The moving plate of a truck's slipping clutch also has to carry its shaft in a bearing. Datum z = 0 is the plate's friction face, with z pointing away from the pad.

The shaft is 4.99 mm with a flat 1.8 mm off axis as far as z = 4.7, then thinner. The cork pad is 22.6 mm across flats, in a gear's octagonal pocket 22.9 mm across flats whose rim reaches z = 0.2. A fixed wall starts at z = 2.4 with a 12 mm opening. In it sits a ball bearing, 8 mm bore, inner ring about 9.7 mm outside, from z = 2.9 to 6.4. Disc springs, 8 mm outside, push with 39 N at z = 7.2.

As the pads wear, the plate must move about 0.2 mm toward them without dragging on the bearing. It transmits 0.12 N m. Volume: 30,000 a year.

Disc and bearing sleeve are one zinc die casting, so the springs' push goes straight through the bearing to the pad. Only the journal is turned, to 7.99 mm; with 0.01 mm of clearance in the bearing the plate can slide as the pads wear.

The disc is 22 mm across, small enough to enter the gear's pocket, and 2 mm thick, which leaves 0.4 mm to the fixed wall. Its back edge is chamfered. A short hub about 9.2 mm wide ends at z = 2.5, 0.4 mm short of the bearing, and is narrow enough to face only the inner ring.

The sleeve runs on to z = 7.2, where the disc springs press on its end. The D-shaped hole is 3 mm deep and keys on the shaft's flat. Beyond it the bore is round and opens from 5.1 to 5.3 mm, as draft for the core, which leaves at least 1.3 mm of wall.

CAD program (CadQuery, mm):

```python
"""Pressure plate."""

import math

import cadquery as cq

WHEELBASE = 180
BIG_BEARING = (8, 12, 3.5)
END_FLOAT = 0.2
SHAFT_D = 5
FLAT = 1.8
COLLAR = 25
PLATE_T = 2
PAD_T = 0.8
SPUR_WEB = 3
PLATE_D = 22
SPUR_AT = COLLAR + PLATE_T + PAD_T
PRESSURE_AT = SPUR_AT + SPUR_WEB + PAD_T
SPRINGS_AT = 38.8
PLATE_JOURNAL = BIG_BEARING[0] - 0.01  # turned g6, so that the pressure plate slides in its bearing as the pads wear
MOTOR_X = 51.4
MOUNT_LIP = 0.6  # shoulder of the bearing's seat
PLATE_SHOULDER = WHEELBASE / 2 - MOTOR_X - MOUNT_LIP - BIG_BEARING[2] - 2 * END_FLOAT - PRESSURE_AT


def turned(*points):
    """An outline of (radius, z) turned about z."""
    return cq.Workplane("XZ").polyline(points).close().revolve(360, (0, 0), (0, 1))


def flatted_hole(z, depth):
    """Takes the 5 mm shafts by their flat."""
    radius, flat = SHAFT_D / 2 + 0.05, FLAT + 0.05
    y = math.sqrt(radius**2 - flat**2)
    return (
        cq.Workplane("XY", origin=(0, 0, z))
        .moveTo(flat, -y)
        .threePointArc((-radius, 0), (flat, y))
        .close()
        .extrude(depth)
    )


r, seat, end = PLATE_JOURNAL / 2, PLATE_SHOULDER, SPRINGS_AT - PRESSURE_AT
plate = (
    turned((0, 0), (PLATE_D / 2, 0), (PLATE_D / 2, PLATE_T - 0.6), (PLATE_D / 2 - 0.6, PLATE_T), (4.8, PLATE_T), (4.6, seat), (r, seat), (r, end), (0, end))
    .cut(flatted_hole(0, 3))
    .cut(turned((0, 3), ((SHAFT_D + 0.1) / 2, 3), ((SHAFT_D + 0.3) / 2, end), (0, end)))
)

result = plate
```
